A gantry stands on four square posts, and each post on a foot plate. This piece stiffens the joint between them in the direction of travel.
- Post: 220 mm square. Foot: 600 long, 400 wide, 20 thick, with the post in its middle.
- One piece stands on the foot's long centre line on each side of the post, joined to both.
- Anchors hold the foot 250 mm either side of the post's axis, 150 mm off the centre line.
- Each hard stop pushes the post with 750 N at 2,610 mm above the floor; a run into the end buffers, with 2,700 N at 2,530 mm.
- The post already has a weld all round its base.
- Quantity: 240 a year.

Strength is not the problem; sway is. In a hard stop the foot sees 750 N x 2.61 m = 2.0 kN m, or 3.9 kN on each pair of anchors. A bare 20 mm foot would bend 0.06 mm between post and anchors, which tips the post's top by about 0.5 mm every time.

So I stand a 12 mm plate on edge there, laser-cut from S235. It runs the full 190 mm from post to foot edge, past the anchors, and climbs 175 mm up the post. In a buffer hit, 13.7 kN at 140 mm from the post's wall gives 35 MPa in its 165 mm of welded height.

The inner corner is cut off by 10 mm to pass over the post's own weld. The upper outer corner, where there is little load, is cut off by 55 mm.

CAD program (build123d, mm):

```python
"""Long gusset."""

from build123d import *

POST = 220
FOOT_L = 600
GUSSET_H, GUSSET_T, GUSSET_CORNER = 175, 12, 55


def outline(*points):
    """A polygon of a sketch, whichever way round its corners are given."""
    area = sum(a[0] * b[1] - a[1] * b[0] for a, b in zip(points, points[1:] + points[:1]))
    Polygon(*(points if area > 0 else points[::-1]), align=None)


length = (FOOT_L - POST) / 2

with BuildPart() as plate:
    with BuildSketch():
        outline((10, 0), (length, 0), (length, GUSSET_H - GUSSET_CORNER), (length - GUSSET_CORNER, GUSSET_H), (0, GUSSET_H), (0, 10))
    extrude(amount=GUSSET_T)

result = plate.part
```
